The upper shell of a walking toy robot's foot joins the leg to a wheeled sole. Taking the floor point under the ankle as datum (x rearward, z up, in mm), a 3 mm ankle pin lies across at z 31.5 and joins leg cheeks whose inner faces are 26.4 either side of centre. A levelling link with a hub 22 wide pulls or pushes with up to 100 N on a second 3 mm pin, 28 long, at (-15.7, 34.5). The leg swings 8 degrees each way, and its cheeks reach about 18 from the ankle toward the heel. The sole meets the shell at z 7 and holds 2 mm axles, 40 long, in notches open at the top, at (-53, 8), (-42.5, 15.5), (17, 8) and (27.5, 15.5). The notches' walls stand 18.4 to 21.4 either side of centre. The axles at z 8 carry wheels 16 across and 36 wide, those at z 15.5 the wheels' pawls; a wheel pushes its axle up with 35 N. Screws of 2.6 mm come up at x -66 and 35.5 on the centre line, and at x -30, 22 to each side, each through a round seat in the sole's top, 5.6 across and 1 deep, which locates the shell. Yearly need is 120,000, and it should look like metal.

The shell must carry two pins close together and also close the sole's axle notches. I mould it in ABS and spray it silver. Slides on both sides of the mould form the pin holes, which lie across the draw.

A hub about 51.8 mm wide at the pin fits between the leg's cheeks with about 0.5 mm on each side. Beside it, recesses of 19 mm radius let the cheeks swing. The instep is an arc of 55 mm about the ankle, so its gap to the shin stays the same through the step. A window in its top lets the link in. I draw it from z 90, above the shell, and its draft narrows it by 0.4 mm on the way down to the roof. So it is 22.8 mm wide at z 90 and 22.4 mm at the roof, which leaves the link's 22 mm hub 0.2 mm on each side. Drawn 22.4 mm wide at z 90, it would be 22.0 mm at the roof and leave the hub no play.

The link's pin bears in two 1.8 mm walls, whose inner faces are 12.06 mm from the centre. Its chamfered ends leave 14 - 0.3 - 12.06 = 1.6 mm of bearing in each: 100 / 2 / (3 × 1.6) = 10 MPa, which ABS takes. That holds only while the link is centred. Its hub has about 1.06 mm of play to each wall, and when it lies against one, the 28 mm pin, less a 0.3 mm chamfer, bears in only 14 - 1.06 - 0.3 - 12.06 = 0.6 mm of the other: 50 / (3 × 0.6) = 28 MPa, too near ABS's yield of about 40 for a load that returns at each step. The pin must be 30 long, which leaves 1.6 mm: 50 / (3 × 1.6) = 10 MPa.

Ribs inside reach down to just above each axle. They close the notches and take the wheels' thrust, so no clips are needed. Four bosses receive the screws from below. The outline is about 120 by 66 mm.

CAD program (build123d, mm):

```python
"""Foot."""

import math
from itertools import accumulate
from build123d import *

WALL = 1.8
RIB_DRAFT = 0.7
PILOT_D = 2.05
BOSS_D = 5.5
BOSS_ENTRY = 1
PILOT_DEEPEST = 21  # the deepest that a screw's hole is cored
FAR = 90  # beyond any moulding
ANKLE_Z = 31.5
LINK_AT = (-15.7, 3)  # the link's pin, seen from the ankle
ROD_D = 3
SHAFT_D = 2
BORE_PLAY = 0.15
SOLE_TOP = 7
FOOT_LEVELS = [(4, -76.2, 44.2, 33.2, 3.7, 0, 0), (7, -76, 44, 33, 3.7, 0, 0), (15, -75, 43, 32.3, 3.7, 0, 0.01), (22.5, -72.5, 40.5, 30, 3.6, 0, 0.025),
               (28, -68, 36.5, 26, 3.5, 0, 0.04), (31.3, -62, 31, 20.5, 3.5, 0, 0.045), (32.3, -57, 26, 16, 3.5, 0, 0.045)]
INSTEP_R, INSTEP_HALF, INSTEP_END, INSTEP_BACK = 55, 14.2, 124, [(-5, 42.5), (9, 8)]
HUB_R, HUB_HALF, RECESS_R = 13, 26, 19
LINK_WINDOW = (-28, -5.5, -11.4, 11.4)  # at z 90; its draft leaves 22.4 across at the roof, for the link's hub of 22
WHEEL_D = 16
WHEEL_X = (-53, 17)
PAWL_AT = (10.5, 7.5)
AXLE_RIB = (18.4, 21.4)
SOLE_SCREWS = [(-66, 0), (35.5, 0), (-30, -22), (-30, 22)]


def sin(degrees):
    return math.sin(math.radians(degrees))


def cos(degrees):
    return math.cos(math.radians(degrees))


def tan(degrees):
    return math.tan(math.radians(degrees))


def polar(radius, angle, about=(0, 0)):
    return about[0] + radius * cos(angle), about[1] + radius * sin(angle)


def section(y, x0, x1, high, n0, n1, rise, slant, lean, foot):
    """A D across Y, from x0 to x1 and high above the parting. Fullness 2 is an ellipse, 6 nearly square; both flanks lean in.
    Without a foot it is mirrored to a whole oval."""
    mid, half, poles = (x0 + x1) / 2, (x1 - x0) / 2, []
    lean = min(lean, 0.5 * half / high)
    for k in range(17):
        angle, power = k * 180 / 16, 2 / (n1 if k < 8 else n0)
        across = 0 if k == 8 else math.copysign(1 if k in (1, 15) else abs(cos(angle)) ** power, 8 - k)
        z = foot if k in (0, 16) else high * (1 if k in (7, 9) and power < 1 else sin(angle) ** power)
        x = across * (half - lean * z)
        poles.append((mid + x, y + rise * z / high + slant * x, z))
    knots = [0, 0, 0, *range(15), 14, 14, 14]
    other = Edge.make_line(poles[-1], poles[0]) if foot else Edge.make_bspline([(x, y, -z) for x, y, z in poles[::-1]], knots, 3)
    return Wire([Edge.make_bspline(poles, knots, 3), other])


def even(rows, count):
    """Rows at even steps, on curves that pass through the given ones and never overshoot them."""
    steps = [math.hypot(b[0] - a[0], max(abs(v - u) for u, v in zip(a[1:4], b[1:4]))) for a, b in zip(rows, rows[1:])]
    rates = [[(v - u) / h for u, v in zip(a, b)] for a, b, h in zip(rows, rows[1:], steps)]
    slopes = [rates[0], *([2 * p * q / (p + q) if p * q > 0 else 0 for p, q in zip(a, b)] for a, b in zip(rates, rates[1:])), rates[-1]]
    starts, out = [0, *accumulate(steps)], []
    for i in range(count):
        s = i * starts[-1] / (count - 1)
        k = max(j for j in range(len(steps)) if starts[j] <= s)
        t, h = (s - starts[k]) / steps[k], steps[k]
        out.append([(1 + 2 * t) * (1 - t) ** 2 * a + t * (1 - t) ** 2 * h * p + t * t * (3 - 2 * t) * b + t * t * (t - 1) * h * q
                    for a, b, p, q in zip(rows[k], rows[k + 1], slopes[k], slopes[k + 1])])
    return out


def completed(rows):
    """Rows with all eight numbers; the two ends take the rise that gives them draft."""
    out = []
    for k, (y, x0, x1, high, n, *rest) in enumerate(rows):
        along = (y - rows[0][0]) / (rows[-1][0] - rows[0][0])
        rise = rest[0] if rest else tan(RIB_DRAFT) * high * (1 - 2 * along)
        out.append([y, x0, x1, high, *(n if isinstance(n, tuple) else (n, n)), rise, rest[1] if rest[1:] else 0])
    return out


def shrunk(rows, inset):
    """The rows of the surface that lies inset under the given one (over it, if negative)."""
    fine, first, last, way, out = even(rows, 300), rows[0][0], rows[-1][0], math.copysign(1, inset), []
    for row in fine[::4] + fine[-1:]:
        y = first + inset + (row[0] - first) * (last - first - 2 * inset) / (last - first)
        near = [(r, math.sqrt(max(inset ** 2 - (r[0] - y) ** 2, 0))) for r in fine if abs(r[0] - y) <= abs(inset) + 1e-6]
        near = near or [(min(fine, key=lambda r: abs(r[0] - y)), abs(inset))]
        x0, x1, high = (s * way * min(s * way * r[i] - reach for r, reach in near) for i, s in ((1, -1), (2, 1), (3, 1)))
        if x1 - x0 > 1.5 and high > 0.8:
            out.append([y, x0, x1, high, *row[4:6], row[6] * high / row[3], row[7]])
    return out


def mound(levels, inset=0, count=16):
    """A whole body along Z through levels (z, x0, x1, half width, fullness, 0, slant)."""
    levels = completed(levels)
    levels = even(shrunk(levels, inset) if inset else levels, count)
    return Solid.make_loft([Rot(90, 0, 0) * section(*level, 0, 0) for level in levels])


def outline(corners, radius=0):
    """A flat outline; a corner's third number is its own radius."""
    area = sum(a[0] * b[1] - a[1] * b[0] for a, b in zip(corners, [*corners[1:], corners[0]]))
    corners = corners if area > 0 else corners[::-1]
    with BuildSketch() as flat:
        Polygon(*(c[:2] for c in corners), align=None)
        for x, y, *own in corners:
            if r := own[0] if own else radius:
                fillet(flat.vertices().sort_by_distance((x, y, 0))[0], r)
    return flat.face()


def oblong(x0, x1, y0, y1, radius=0):
    return outline([(x0, y0), (x1, y0), (x1, y1), (x0, y1)], radius)


def prism(face, z0, z1, draft=0):
    """The outline at z0, drawn to z1 and narrowing on the way by the draft."""
    solid = Solid.extrude(face, (0, 0, abs(z1 - z0)))
    if draft:
        solid = solid.draft(solid.faces() - solid.faces().filter_by(Plane.XY), Plane.XY, draft)
    return (solid if z1 > z0 else solid.mirror(Plane.XY)).moved(Pos(0, 0, z0))


def block(x0, x1, y0, y1, z0, z1):
    return Solid.make_box(abs(x1 - x0), abs(y1 - y0), abs(z1 - z0), Plane((min(x0, x1), min(y0, y1), min(z0, z1))))


def post(at, d, z0, z1, draft=0):
    """A round post, d across at z0, widening toward z1 by the draft."""
    plane, high = Plane((*at[:2], z0), z_dir=(0, 0, z1 - z0)), abs(z1 - z0)
    return Solid.make_cone(d / 2, d / 2 + high * tan(draft), high, plane) if draft else Solid.make_cylinder(d / 2, high, plane)


def rod(start, end, d):
    way = Vector(end) - Vector(start)
    return Solid.make_cylinder(d / 2, way.length, Plane(start, z_dir=way))


def rib(x0, x1, y0, y1, z0, z1=FAR):
    """A rib of that size at its free end z0, thickening toward its root."""
    grow = abs(z1 - z0) * tan(RIB_DRAFT)
    return prism(oblong(min(x0, x1) - grow, max(x0, x1) + grow, min(y0, y1) - grow, max(y0, y1) + grow), z1, z0, RIB_DRAFT)


def turned(profile, at=(0, 0)):
    """A round body about Z from corners (radius, z[, fillet])."""
    return Solid.revolve(outline(profile).moved(Rot(90, 0, 0)), 360, Axis.Z).moved(Pos(*at[:2]))


def lift(at):
    return at[2] if at[2:] else 0


def bosses(spots, z=-3):
    return [post(at, BOSS_D, lift(at) or z, FAR, RIB_DRAFT) for at in spots]


def boss_ends(spots, z=0):
    r = BOSS_D / 2
    return [turned([(0, -BOSS_ENTRY), (r - 0.4, -BOSS_ENTRY), (r - 0.1, 0.3 - BOSS_ENTRY), (r - 0.1, 0.5), (0, 0.5)], at).moved(Pos(0, 0, z + lift(at))) for at in spots]


def pilots(spots, room, z=-BOSS_ENTRY):
    """Holes for tapping screws, with a lead-in, cored down to the roof of the room (or to a height)."""
    holes, r = [], PILOT_D / 2
    for at in spots:
        roof = room if isinstance(room, (int, float)) else max(point.Z for point, _ in room.find_intersection_points(Axis((*at[:2], 0), (0, 0, 1))))
        mouth = z + lift(at)
        deep = min(roof - mouth - 0.2, PILOT_DEEPEST)
        holes.append(turned([(0, mouth - 0.1), (r + 0.4, mouth - 0.1), (r, mouth + 0.4), (r - deep * tan(0.55), mouth + deep), (0, mouth + deep)], at))
    return holes


def trim_to_parting(z=0):
    add(block(-4 * FAR, 4 * FAR, -5 * FAR, 5 * FAR, z - FAR, z), mode=Mode.SUBTRACT)


def instep(inset):
    """The arc that the shin's lip passes over with a gap, and the cheeks beside it."""
    r, low = INSTEP_R - inset, -14
    with BuildPart() as arch:
        with BuildSketch(Plane.XZ.shift_origin((0, 0, ANKLE_Z))):
            with BuildLine():
                ThreePointArc(polar(r, 178), polar(r, 150), polar(r, INSTEP_END + inset))
                back = [(x - inset * 0.8, z - inset * 0.8) for x, z in INSTEP_BACK]
                Polyline(polar(r, INSTEP_END + inset), *back, (back[-1][0] + 1, low + inset), (-r - 0.5, low + inset), polar(r, 178))
            make_face()
        extrude(amount=FAR, both=True)
        add(prism(oblong(-FAR, FAR, -INSTEP_HALF + inset, INSTEP_HALF - inset), 15, FAR, 1), mode=Mode.INTERSECT)
    return arch.part


def ankle_arch(radius, half, z):
    """A half drum on the ankle's axis, with flanks that run on to z."""
    way = math.copysign(1, z - ANKLE_Z)
    lean, start = abs(z - ANKLE_Z) * tan(2), (radius * cos(2), ANKLE_Z - way * radius * sin(2))
    with BuildPart() as arch:
        with BuildSketch(Plane.XZ):
            with BuildLine():
                ThreePointArc((-start[0], start[1]), (0, ANKLE_Z - way * radius), start)
                Polyline(start, (radius + lean, z), (-radius - lean, z), (-start[0], start[1]))
            make_face()
        extrude(amount=half, both=True)
    return arch.part


def foot_body(inset):
    """The foot with its instep and hub, less the round recesses that the shin's cheeks swing in."""
    core = prism(oblong(-FAR, FAR, -HUB_HALF - 0.2 + inset, HUB_HALF + 0.2 - inset), 8, FAR, RIB_DRAFT)
    with BuildPart() as foot:
        add(mound(FOOT_LEVELS, inset))
        add([instep(inset), ankle_arch(HUB_R - inset, HUB_HALF + 2, 16 + inset)])
        add(ankle_arch(RECESS_R + inset, 50, 60) - core, mode=Mode.SUBTRACT)
    return foot.part


def link_window():
    return prism(oblong(*LINK_WINDOW), FAR, ANKLE_Z + 18, RIB_DRAFT)


def foot_pin_holes(side):
    """The holes of the ankle pin and the link's pin in one flank."""
    return [rod((x, side * y, ANKLE_Z + z), (x, side * FAR, ANKLE_Z + z), ROD_D + BORE_PLAY) for x, z, y in ((0, 0, HUB_HALF - 4), (*LINK_AT, INSTEP_HALF - 4))]


def axle_places():
    """(x, z) of each wheel's axle and of its pawl's."""
    return [(x + dx, WHEEL_D / 2 + dz) for x in WHEEL_X for dx, dz in ((0, 0), PAWL_AT)]


room, top = foot_body(WALL), SHAFT_D / 2 + BORE_PLAY
keepers = [rib(x - 2.5, x + 2.5, side * AXLE_RIB[0], side * (AXLE_RIB[0] + 1.4), z + top) for x, z in axle_places() for side in (1, -1)]
with BuildPart() as foot:
    add(foot_body(0))
    add(room.cut(*keepers, *bosses(SOLE_SCREWS, 3)), mode=Mode.SUBTRACT)
    trim_to_parting(SOLE_TOP)
    add(boss_ends(SOLE_SCREWS, SOLE_TOP))
    add([*pilots(SOLE_SCREWS, room, SOLE_TOP - BOSS_ENTRY), link_window(), *foot_pin_holes(1), *foot_pin_holes(-1)], mode=Mode.SUBTRACT)

result = foot.part
```
